A fuel tank vent has to stand on the outside of a fuselage shell whose plastic petrol attacks. Design the piece between them.

Datum: the vent's axis where it meets the shell's outer surface, z outward, y aft. The shell is 1.5 mm thick, nearly straight along y and curved across it at a radius of about 300 mm. At the vent it slopes down across y at about 50°, and its outside has a two-pack polyurethane paint, which bears petrol. It has a 16 mm hole on the axis and 4.5 mm holes at y = ±75.

The vent has a 26 mm flange, an M8 stud 14 mm long and a thin nut 13 mm across flats. Its outlet points aft, 11 mm above the flange's underside, and ends 34 mm from the axis, so drips run back along the surface in flight and down it on the ground. Neither petrol nor the nut's clamping force may reach the shell. Sun, rain and vibration. Forty a year.

Petrol must meet only material that bears it, so I choose PA12. Forty a year with a curved underside suits powder printing, which needs no tool.

The plate is 30 mm wide, to take the 26 mm flange, and 170 mm long. It reaches 85 mm aft of the axis, 51 mm past the outlet, so the drips land on nylon. They do not stay there. On the ground a drip falls 11 mm x tan 50° = 13 mm downhill of the axis, 2 mm from the plate's edge, and runs off on to the shell; in flight it runs off the rear end. The plate alone does not keep petrol off the shell: there only the paint protects the plastic, so it must run unbroken up to the plate's edge, and chips must be made good. The top is flat for the flange. The underside follows the shell with a 0.08 mm glue line, which leaves about 1.4 mm of plate in the middle and slightly more along the edges.

A 15.7 mm neck lines the shell's hole and reaches 5 mm below the outer surface, 3.5 mm past the shell's inside. The nut therefore clamps the neck and never the shell. The stud passes an 8.2 mm bore. Holes of 4.5 mm at ±75 mm take a screw near each end, where a long narrow plate would start to peel.

Fitted dry, neither the bore nor the screw holes would be tight. The aft screw stands 41 mm behind the outlet, and the plate does not line the shell's hole there, so petrol that crept under the head would reach bare plastic that the screw also clamps. I therefore bed the vent's flange and both screw heads in polysulphide fuel-tank sealant, and fill the two 4.5 mm holes with it round the screws. It must cure before any petrol goes in the tank, and be renewed whenever the vent or a screw comes out.

CAD program (CadQuery, mm):

```python
"""Rear vent plate."""

import math
import cadquery as cq

PRINT_WALL = 1.5
BOND = 0.08
GLUE_PLAY = 0.3
HULL = ((0, 0, 0, 0, 0), (25, 43, 45, -37, -3), (80, 85, 94, -80, -10), (180, 134, 146, -123, -24), (330, 173, 186, -158, -42), (520, 195, 205, -174, -55), (760, 206, 212, -178, -61),
        (1050, 210, 215, -178, -62), (1400, 208, 217, -175, -60), (1800, 198, 220, -170, -44), (2230, 182, 218, -157, -5), (2350, 171, 208, -144, 11), (2430, 147, 182, -117, 23), (2490, 100, 130, -68, 30))
KEEL_LEAN = 0.03  # draft of the belly toward the centre seam
STUD_HOLE = 8.2
AFT = cq.Vector(0, 1, 0)


def sin(a):
    return math.sin(math.radians(a))


def cos(a):
    return math.cos(math.radians(a))


def steps(a, b, count):
    return [a + (b - a) * k / count for k in range(count + 1)]


def round_bar(plane, d, low, high):
    return cq.Workplane(plane).workplane(offset=low).circle(d / 2).extrude(high - low)


def curvatures(rows):
    gaps = [b[0] - a[0] for a, b in zip(rows, rows[1:])]
    bend = [[0.0] * len(rows[0]) for _ in rows]
    for _ in range(40):
        for k in range(1, len(rows) - 1):
            g, h = gaps[k - 1], gaps[k]
            bend[k] = [(3 * ((c - b) / h - (b - a) / g) - (g * p + h * q) / 2) / (g + h) for a, b, c, p, q in zip(*rows[k - 1:k + 2], bend[k - 1], bend[k + 1])]
    return bend


def between(rows, bend, at):
    """The row at any station, on a fair curve through the table."""
    k = max(i for i in range(len(rows) - 1) if rows[i][0] <= at or i == 0)
    gap = rows[k + 1][0] - rows[k][0]
    t = (at - rows[k][0]) / gap
    return [(1 - t) * a + t * b + gap * gap / 6 * (((1 - t) ** 3 - 1 + t) * p + (t ** 3 - t) * q) for a, b, p, q in zip(rows[k], rows[k + 1], *bend[k:k + 2])][1:]


def outward(surface, s, a):
    """The surface's normal, and that of its section's plane."""
    first, second, third = (surface(s, k) for k in (0, 90, -90))
    across = (second - first).cross(third - first).normalized()
    normal = (surface(s + 0.05, a) - surface(s - 0.05, a)).cross(surface(s, a + 0.05) - surface(s, a - 0.05)).normalized()
    flat = normal - across * normal.dot(across)
    return (normal if flat.dot(surface(s, a) - (second + third) * 0.5) > 0 else normal * -1), across


def grown(surface, s, a, by):
    """The point of the same section that lies a wall's thickness outside the surface (inside, if negative)."""
    normal, across = outward(surface, s, a)
    lean = normal.dot(across)
    return surface(s, a) + (normal - across * lean) * (by / (1 - lean * lean))


def spline(points):
    return cq.Edge.makeSpline(points, parameters=list(range(len(points))))


def outline(*runs):
    """A closed wire: a spline through each run of points, and straight lines from one run to the next."""
    edges = []
    for run, after in zip(runs, (*runs[1:], runs[0])):
        edges += [spline(run), cq.Edge.makeLine(run[-1], after[0])]
    return cq.Wire.assembleEdges(edges)


HULL_ROWS = tuple((math.sqrt(y), *row) for y, *row in HULL)
HULL_BEND = curvatures(HULL_ROWS)


def hull(y, a):
    half, top, low, widest = between(HULL_ROWS, HULL_BEND, math.sqrt(y))
    c, s = cos(a), sin(a)
    return cq.Vector(half * c, y, widest + ((top - low) / 2 - KEEL_LEAN * half * abs(c) * (1 - s) / 2) * s + ((top + low) / 2 - widest) * s * s)


def on_hull(y, a):
    """A place on the skin, z out of it and y aft."""
    normal = outward(hull, y, a)[0]
    return cq.Location(cq.Plane(origin=hull(y, a), xDir=AFT.cross(normal), normal=normal))


def hull_patch(stations, angles, outer, inner):
    """A piece of wall between two depths; angles gives the section's angles."""
    return cq.Solid.makeLoft([outline([grown(hull, y, a, outer) for a in angles], [grown(hull, y, a, inner) for a in angles[::-1]]) for y in stations])


FUEL_VENT = (1300, 53)
VENT_PLATE, VENT_NECK, VENT_SCREWS = (30, 170), 16, 75  # nylon between the petrol and the shell


def vent_screws():
    return [on_hull(FUEL_VENT[0] + k * VENT_SCREWS, FUEL_VENT[1]) for k in (-1, 1)]


def skin_patch(y, a, outer, inner, along=50, round_=14):
    """A piece of the hull between two depths, about a place on it."""
    patch = hull_patch(steps(y - along, y + along, 2), steps(a - round_, a + round_, 6), outer, inner)
    return patch.moved(on_hull(y, a).inverse)


NECK_SEAT = -5


def vent_plate():
    """Bonded on the shell; the vent's nut clamps its neck, and not the shell."""
    (y, a), (width, length) = FUEL_VENT, VENT_PLATE
    plate = (
        cq.Workplane("XY", origin=(0, 0, -8))
        .rect(width, length)
        .extrude(PRINT_WALL + 8)
        .edges("|Z")
        .fillet(5)
        .cut(cq.Workplane(obj=skin_patch(y, a, BOND, -12, length / 2 + 10)))
        .union(round_bar("XY", VENT_NECK - GLUE_PLAY, NECK_SEAT, 1))
        .cut(round_bar("XY", STUD_HOLE, -9, 3))
    )
    # flange and screws are bedded in fuel-tank sealant
    for at in vent_screws():
        plate = plate.cut(round_bar(cq.Plane(on_hull(y, a).inverse * at), 4.5, -9, 5))
    return plate


part = vent_plate()

result = part.mirror("YZ")
```
